One rod links the piston of an air gripper to four bell cranks around it. Heights are from the shoulder that sits on the piston, with the piston at the top of its 4 mm travel. The piston has an 8 mm socket, 2.5 mm deep, over an M5 thread 9.4 mm deep.

Above it the rod passes an 8 × 1.5 mm O-ring in a 10.6 mm gland between 4.5 and 6.5 mm, and a disc with an 8.3 mm hole whose top is at 8.5 mm. A 10 mm H7 anodised guide follows, from 8.5 to 20 mm. The cranks' noses, 3.4 mm round and 3.04 mm thick, come in through slots in the guide at 16.5 mm, their centres 4 mm from the axis at mid travel and 4.2 mm at the ends. One nose alone may take 188 N upward or 159 N downward. The rod is turned in from above, after the noses are in place. Quantity: 1,000 a year.

All four noses share one groove round the rod, so the rod may turn freely. The groove is 3.43 mm high, for 0.03 mm of play. Its neck is 3.8 mm, because the noses come within 2.3 mm of the axis. Pulling down on one nose, 159 N at 4.2 mm gives 124 MPa of bending and 14 MPa of tension.

Line contact under a nose reaches about 1,160 MPa, so the rod is 420 stainless, turned, hardened above the stud and ground in one holding. The stud stays soft and tough.

A collar below the neck and a cap above it, both 9.93 mm, run in the guide. The collar stays 0.3 mm above the disc at the bottom of the travel. The shank is 7.94 mm, which squeezes the seal by 11%, and a cone at its foot leads into the seal. A slot in the cap takes a screwdriver.

The part in CadQuery (millimetres):

```python
"""Rod. The origin is the shoulder that seats in the piston; the stud is turned in by the slot in the cap."""

import math
import cadquery as cq

LEAD_IN = 0.3
PLAY = 0.05  # running and pilot fits
COAT = 0.025  # what hard anodising takes from a fit
BODY_H = 29
FLANGE_Z = 23
SEAL_LEAD, SEAL_LEAD_ANGLE = 1.2, 20  # cones that lead the O-rings in
PLATE_H = 4
GUIDE_D = 10
JAW_STROKE = 3  # before backlash
PIVOT_H = 2
NOSE_ARM, TIP_ARM = 10, 7.5  # to the rod and to the jaw
NOSE_D = 3.4
FORK_PLAY = 0.03  # of the nose in the rod's neck and of the tip in the jaw
SOCKET_DEPTH = 2.5
ROD_D = 7.94
STUD_M, STUD_L, STUD_RELIEF_D, STUD_RELIEF_W, STUD_LEAD = 5, 8, 3.8, 2, 0.6
COLLAR_H, NECK_D, NECK_R, CAP_H = 2, 3.8, 0.5, 2.5  # collar and cap run in the plate's guide
DRIVER_SLOT_W, DRIVER_SLOT_DEPTH = 1.2, 1
COATED_PLAY = PLAY + COAT
HEAD_Z = BODY_H + PLATE_H
COLLAR_D = GUIDE_D - COATED_PLAY
PIVOT_Z = HEAD_Z + PIVOT_H
RATIO = NOSE_ARM / TIP_ARM
STROKE = JAW_STROKE * RATIO  # of the piston
FORK_W = NOSE_D + FORK_PLAY  # the rod's neck and the jaw's drive slot
ROD_Z = FLANGE_Z - SOCKET_DEPTH
NOSE_Z = PIVOT_Z + STROKE / 2
NECK_AT = NOSE_Z - FORK_W / 2 - ROD_Z
ROD_TOP = NECK_AT + FORK_W + CAP_H
SEAL_FLARE = SEAL_LEAD * math.tan(math.radians(SEAL_LEAD_ANGLE))

profile = [
    (0, -STUD_L),
    (STUD_M / 2, -STUD_L),
    (STUD_M / 2, -STUD_RELIEF_W),
    (STUD_RELIEF_D / 2, -STUD_RELIEF_W),
    (STUD_RELIEF_D / 2, 0),
    (ROD_D / 2 - SEAL_FLARE, 0),  # leads into the rod seal
    (ROD_D / 2, SEAL_LEAD),
    (ROD_D / 2, NECK_AT - COLLAR_H),
    (COLLAR_D / 2 - LEAD_IN, NECK_AT - COLLAR_H),
    (COLLAR_D / 2, NECK_AT - COLLAR_H + LEAD_IN),
    (COLLAR_D / 2, NECK_AT),
    (NECK_D / 2, NECK_AT),
    (NECK_D / 2, NECK_AT + FORK_W),
    (COLLAR_D / 2, NECK_AT + FORK_W),
    (COLLAR_D / 2, ROD_TOP - LEAD_IN),
    (COLLAR_D / 2 - LEAD_IN, ROD_TOP),
    (0, ROD_TOP),
]

rod = (
    cq.Workplane("XZ")
    .polyline(profile)
    .close()
    .revolve(360, (0, 0, 0), (0, 1, 0))
    # the neck and the stud relief share the smallest diameter
    .edges(cq.selectors.RadiusNthSelector(0))
    .fillet(NECK_R)
    .faces("<Z")
    .edges()
    .chamfer(STUD_LEAD)
)

driver_slot = (
    cq.Workplane("XY", origin=(0, 0, ROD_TOP))
    .rect(GUIDE_D, DRIVER_SLOT_W)
    .extrude(-DRIVER_SLOT_DEPTH)
)

result = rod.cut(driver_slot)
```
